A toy forklift's two forks need a table across them that keeps them parallel and carries a small crate, about 0.5 N with its load. Measured back from the fork tips, each 3 mm thick fork, with its middle 20.5 mm from the centreline, has two upright tabs 10 mm long and 3 mm high centred at 22 and 50 mm, with small crush nibs that make them 10.5 mm over all; the carriage's upright face stands 67.5 mm back. The forks are driven by hand under the standing crate, whose inner side faces are 50 mm apart and whose floor is then 3.7 mm above the forks' top edges, so the table must find its way in even when the truck is a little off line; it is assembled without glue, and 2,000 a year are needed.

Height decides the thickness. Of the 3.7 mm under the crate's floor, a 3 mm sheet leaves 0.7 mm, so any thicker stock would risk catching. The load is trivial for 3 mm MDF, laser cut.

The table is 61.5 mm long. It starts 2.5 mm behind the fork tips and ends 3.5 mm short of the carriage's face. At 48 mm wide it has 1 mm to each crate side, enough to slide and close enough to keep the crate straight.

Steering in is the nose's job. It begins 44 mm wide, 3 mm clear on each side, and widens over the first 12 mm, with rounded corners, so a truck slightly off line nudges the crate into place.

Four slots of 10.25 × 3.25 mm press over the forks' tabs and grip their nibs. Only 1.9 mm of board remains outside each slot; the tabs are tight along their length, not across it, so the press fit pulls along that strip but does not push it outwards.

CAD program (build123d, mm):

```python
"""Fork platform, its underside at z = 0 on the forks' top edges.

The forks point to -x, with their tips at x = -104; y = 0 is the centreline.
"""

from build123d import *

SIDES = (-1, 1)
T = 3
PLAY = 0.25  # of a tab in its slot
RUN = 0.5  # between panels that slide
TAB = 10
HOOK_R = 1
INNER_Y = 17  # from the centreline to the middle of the mast's side panel, which stands just inside the fork
MAST_Y = INNER_Y
CHEEK_Y = MAST_Y + T + RUN
PLATFORM_FRONT, PLATFORM_REAR = -101.5, -40
FORK_TAB_X, PLATFORM_WEB, PLATFORM_TAPER = (-82, -54), 2, 12  # the taper steers it in between the crate's feet


def outline(*corners):
    """A polygon of corners (u, v), or (u, v, radius) where they are rounded."""
    points = [c[:2] for c in corners]
    area = sum(a[0] * b[1] - a[1] * b[0] for a, b in zip(points, points[1:] + points[:1]))
    with BuildSketch(mode=Mode.PRIVATE) as shape:
        Polygon(*(points if area > 0 else points[::-1]), align=None)
        for u, v, radius in (c for c in corners if len(c) == 3 and c[2]):
            fillet(shape.vertices().sort_by_distance((u, v, 0))[0], radius)
    return shape.sketch


def cut_slots(centres, angle, length=TAB):
    """Slots for tabs; angle 0 lies along u."""
    with Locations(*centres):
        Rectangle(length + PLAY, T + PLAY, rotation=angle, mode=Mode.SUBTRACT)


nose = CHEEK_Y + T / 2
half = nose + PLATFORM_WEB
with BuildPart() as platform:
    with BuildSketch():
        add(outline((PLATFORM_FRONT, 0), (PLATFORM_FRONT, nose, HOOK_R), (PLATFORM_FRONT + PLATFORM_TAPER, half), (PLATFORM_REAR, half, HOOK_R), (PLATFORM_REAR, 0)))
        mirror(about=Plane.XZ)
        cut_slots([(x, side * CHEEK_Y) for x in FORK_TAB_X for side in SIDES], 0)
    extrude(amount=T)

result = platform.part
```
